On a spraying drone, M5 bolts join aluminium box beams to the end frames. In flight one bolt of each joint pulls hard on the beam's far wall. This part goes between that wall and the nut.

- Beam: 30 mm wide outside, walls 1.5 mm thick, 6061-T6. Its two side webs can take the load; the wall between them cannot.
- Bolt: M5, 7 mm outboard of the beam's centre line. The nut is 8 mm across flats.
- Sleeve: aluminium, 8 mm outside and 5.3 mm inside, round the bolt within the beam. It takes the bolt's tightening force, which would otherwise bend the plate too.
- Pull at full thrust: 2.4 kN.
- The bolt has 6 mm of length to spare between wall and nut.
- The next bolt is 56 mm away along the beam.
- Outdoors, with fertiliser and daily washing.
- 80,000 a year.

The pull has to reach both webs. A 30 mm long strip of the 1.5 mm wall alone would see about 1000 MPa, so the part is a small bridge as wide as the beam.

The bolt sits 7 mm off centre, and so does the hole: 8 mm from one end and 22 mm from the other. With the load spread over the nut, 2.4 kN bends the plate by about 11 N m at the hole. There the section is 18 − 5.5 = 12.5 mm wide and 5 mm thick, which gives about 210 MPa against 276 MPa yield for 6061-T6. The 5 mm also stays within the spare bolt length.

A flat outline with one 5.5 mm hole suits piercing and blanking in a progressive die at 80,000 a year. The corners have 2.5 mm radii. Tumbling takes off the burrs, and anodising protects the plate beside the beam, which is the same alloy.

The model, in build123d:

```python
"""Beam plate."""

import math
from functools import cache
from build123d import *

CLEAR = {3: 3.4, 4: 4.5, 5: 5.5, 6: 6.6}  # ISO 273 medium
BEAM_X = 178
BEAM_W = 30
BEAM_BOLT_X = 185
PLATE_L = 18
PLATE_T = 5
CUT = Mode.SUBTRACT
X = Vector(1, 0, 0)


def slope(degrees):
    return math.tan(math.radians(degrees))


def posts(spots, d, z0, z1, draft=0, mode=Mode.ADD, on=Plane.XY):
    """Round bosses or holes, d across at z0 and narrowing by the draft."""
    high, foot = abs(z1 - z0), Plane((0, 0, z0), x_dir=X, z_dir=(0, 0, z1 - z0))
    solid = Solid.make_cone(d / 2, d / 2 - high * slope(draft), high, foot) if draft else Solid.make_cylinder(d / 2, high, foot)
    add([on.location * Pos(x, y) * solid for x, y in spots], mode=mode)


def disc(d, z0, z1, draft=0, mode=Mode.ADD, on=Plane.XY):
    posts([(0, 0)], d, z0, z1, draft, mode, on)


@cache
def make_beam_plate():
    """Carries a bolt's pull across the beam's thin wall to both webs. The bolt is on z, and x points outward."""
    with BuildPart() as plate:
        with BuildSketch(), Locations((BEAM_X - BEAM_BOLT_X, 0)):
            RectangleRounded(BEAM_W, PLATE_L, PLATE_T / 2)
        extrude(amount=PLATE_T)
        disc(CLEAR[5], 0, PLATE_T, mode=CUT)
    return plate.part


result = make_beam_plate()
```
